This lever of one-hand pruning shears lies in the palm and carries the fixed hook. Measured from the pivot axis and the plane where the blades rub (x to the tail, y to the palm, z to the hook), the hook's 5 mm tang lies on z = 0 along a line at 41°, with a 5.7 mm end radius about the outer of two M5 screws, 20 and 32.5 mm out; their 5.46 mm shanks bear 2 mm deep and their tips reach z = -9. The blade's shoulder, z = -3 to 0, stops on a radial line at 61°, the other lever and its buffer stop at y = 3.9 near x = 21, and a spring of 4.8 mm bore pushes along +y at (35.5, 14, -2). The hand presses with 300 N at x = 100 through a soft grip that ends at x = 148.5; 50,000 a year, used in the wet.

The hand's force must reach the hook through two screws only 12.5 mm apart. That gives about 300 × 80 / 12.5 = 1.9 kN on each, or 2 kN with the direct share. I use aluminium 6061-T6, where 2,000 / (5.46 × 2) = 183 MPa is well under the bearing yield of about 345.

At this volume a drop forging pays. It parts at z = -2, with 3° of draft on a head 14 mm thick, and the spring's 4 mm peg lies in the parting so that the dies can form it.

Milling then cuts what must be true: the tang's pocket, the radial face for the blade's shoulder and the closing stop at y = 3.9. The pocket's end radius is 6.2 mm, which leaves the tang 0.5 mm free, so the shanks carry the load and not the walls. Their holes are reamed to 5.5 mm for 3.2 mm, deeper than the shanks, and tapped M5 below.

The part in CadQuery (millimetres):

```python
"""Palm handle."""

import math
import cadquery as cq


def polar(radius, angle, centre=(0, 0)):
    return centre[0] + radius * math.cos(math.radians(angle)), centre[1] + radius * math.sin(math.radians(angle))


blade_t = 3
shoulder_angle = 100
opening = 39
tang_angle = 41
tang_sides = (-44, 120)
segment_reach, tang_reach = 20, 32.5
segment_at, tang_at = polar(segment_reach, tang_angle), polar(tang_reach, tang_angle)
screw_d = 5
screw_hole = 5.5
shank_bore = 3.2
parting, head_half, draft_angle, edge_r = -2, 7, 3, 2
palm_stop = 3.9
stop_stock = 1
palm_head = [(16.5, palm_stop - stop_stock, 2.5), (26.8, palm_stop - stop_stock, 2.5), (29, 15.8, 4), (38, 15.8, 2.5), (38, 20, 4), (29.8, 30.5, 2.5), (9.7, 19, 2.5), (4.3, 10.2, 2.5)]
pocket_r = 6.2
pocket_exit = 75
stop_angle, stop_depth = shoulder_angle - opening, blade_t + 0.5  # the milled face that the blade's shoulder lands on
skin = 1.5
core_start = head_half - 0.35  # the half height at which a grip's core begins, inside the head
palm_rows = [(27.6, 30.9, 36.1, 14.3, 8.9, 1, 0), (30.7, 32.2, 38.5, 14.3, 9, 1, 0), (34.3, 30.2, 41.3, 13.6, 9, 0.9, 0), (40, 26.3, 45.5, 12.7, 9, 0.8, 0),
             (48, 24.3, 52.5, 12.1, 9, 0.75, 0), (59, 24.7, 62, 12.8, 9.1, 0.72, 0), (71, 25.7, 73, 14.7, 9.3, 0.7, 0), (84, 26.5, 85, 16.3, 9.5, 0.7, 0.1),
             (98, 27.2, 98, 17.1, 9.5, 0.7, 0.4), (111, 27.1, 111, 16.5, 9.5, 0.7, 0.8), (123, 26.6, 123, 15.3, 9.5, 0.7, 1), (134, 26.1, 134, 13.7, 9.2, 0.7, 1),
             (143, 25.3, 143, 14.1, 8, 0.65, 0.9)]
spring_x = 35.5
spring_to = 14
peg_d = 4
peg_length = 4
boss_d = 6.6


def rounded(corners):
    """A closed outline through corners (x, y, radius)."""
    outline = cq.Workplane("XY")
    points = [cq.Vector(x, y) for x, y, _ in corners]
    for k, (corner, (_, _, radius)) in enumerate(zip(points, corners)):
        back = (points[k - 1] - corner).normalized()
        ahead = (points[(k + 1) % len(points)] - corner).normalized()
        half = back.getAngle(ahead) / 2
        start, end = (corner + way * (radius / math.tan(half)) for way in (back, ahead))
        outline = outline.lineTo(start.x, start.y) if k else outline.moveTo(start.x, start.y)
        if radius:
            middle = corner + (back + ahead).normalized() * (radius / math.sin(half) - radius)
            outline = outline.threePointArc((middle.x, middle.y), (end.x, end.y))
    return outline.close()


def half_head(corners, side):
    """What one forging die forms of a handle's head: above (1) or below (-1) the parting."""
    half = rounded(corners).extrude(head_half, taper=draft_angle).faces(">Z").edges().fillet(edge_r)
    if side < 0:
        half = half.mirror("XY")
    return half.translate((0, 0, parting))


def section(middle, across, half, high, full, scoop, crown):
    """A handle's cross-section: four curves from the parting, where they lean for draft, to the crown."""
    outline = cq.Workplane(cq.Plane(middle, across, across.cross(cq.Vector(0, 0, 1))))
    inner = full * (1 - 0.75 * scoop)
    for edge, up, peak, k in ((half, high, crown, full), (-half, high, crown, inner), (-half, -high, 0, full), (half, -high, 0, full)):
        lean = math.copysign(0.09 * k * high, edge)
        curve = [(edge, 0), (edge - lean, k * up), (peak + k * (edge - lean - peak), up), (peak, up)]
        outline = outline.bezier(curve if edge * up > 0 else curve[::-1])
    return outline.wire().val()


def lever(rows, inset=0):
    """A smooth body through the rows, with a round tail; with an inset, the core under a skin that thick."""
    sections = []
    outers, inners = ([cq.Vector(*row[k:k + 2], parting) for row in rows] for k in (0, 2))
    for k, (high, full, scoop) in enumerate(row[4:] for row in rows):
        across = (outers[k] - inners[k]).normalized()
        slant = [(edge[min(k + 1, len(rows) - 1)] - edge[max(k - 1, 0)]).normalized().cross(across).Length for edge in (outers, inners)]
        gap = high - core_start if inset and not k else inset
        outer, inner = outers[k] - across * (gap / slant[0]), inners[k] + across * (gap / slant[1])
        middle, half = (outer + inner) * 0.5, (outer - inner).Length / 2
        crown = scoop * (half + 3 * inset) / 4
        sections.append(section(middle, across, half, high - gap, full, scoop, crown))
    along = across.cross(cq.Vector(0, 0, across.y).normalized())
    for size in (0.8, 0.5, 0.2):
        sections.append(section(middle + along * (half * math.sqrt(1 - size**2)), across, half * size, (high - inset) * size, full, scoop, crown * size))
    return cq.Workplane(obj=cq.Solid.makeLoft(sections))


def peg(y, way):
    """The spring's seat at y, with the peg that points into the spring."""
    return (
        rounded([(0, -4, 0), (boss_d / 2, -4, 0), (boss_d / 2, -0.15, 0.5), (peg_d / 2, 0.05, 0), (peg_d / 2 - 0.5, peg_length, 1.2), (0, peg_length, 0)])
        .revolve(360, (0, 0, 0), (0, 1, 0))
        .rotate((0, 0, 0), (0, 1, 0), 90)
        .rotate((0, 0, 0), (0, 0, 1), 90 - 90 * way)
        .translate((spring_x, y, parting))
    )


def palm_forging():
    return (
        half_head(palm_head, 1)
        .union(half_head(palm_head, -1))
        .union(lever(palm_rows, skin))
        .union(peg(spring_to, -1))
    )


def step_drilling(d, depth):
    """The wider mouth of a tapped hole, from z = 0 down, with the drill's point."""
    return (
        cq.Workplane("XZ")
        .polyline([(0, 0), (0, -depth - d / 2 * math.tan(math.radians(20))), (d / 2, -depth), (d / 2, 0)])
        .close()
        .revolve(360, (0, 0, 0), (0, 1, 0))
    )


# the tang's pocket
pocket_start, pocket_end = polar(pocket_r, tang_sides[0], tang_at), polar(pocket_r, pocket_exit, tang_at)
pocket = (
    cq.Workplane("XY")
    .moveTo(*pocket_start)
    .threePointArc(polar(pocket_r, (tang_sides[0] + pocket_exit) / 2, tang_at), pocket_end)
    .lineTo(*polar(30, pocket_exit + 90, pocket_end))
    .lineTo(*polar(35, tang_sides[0] - 90, pocket_start))
    .close()
    .extrude(head_half)
)

# the opening stop
opening_stop = cq.Workplane("XY").polyline([(0, 0), polar(25, stop_angle), polar(25, 90)]).close().extrude(-stop_depth)

# the closing stop
closing_stop = cq.Workplane("XZ", origin=(0, palm_stop, 0)).rect(100, 50).extrude(5 * stop_stock)

handle = palm_forging().cut(pocket).cut(opening_stop).cut(closing_stop)

mouth = step_drilling(screw_hole, shank_bore)
screws = cq.Workplane("XY").pushPoints([segment_at, tang_at]).circle(screw_d / 2).extrude(2 * head_half, both=True)
handle = handle.cut(screws)
for x, y in (segment_at, tang_at):
    handle = handle.cut(mouth.translate((x, y, 0)))

result = handle
```
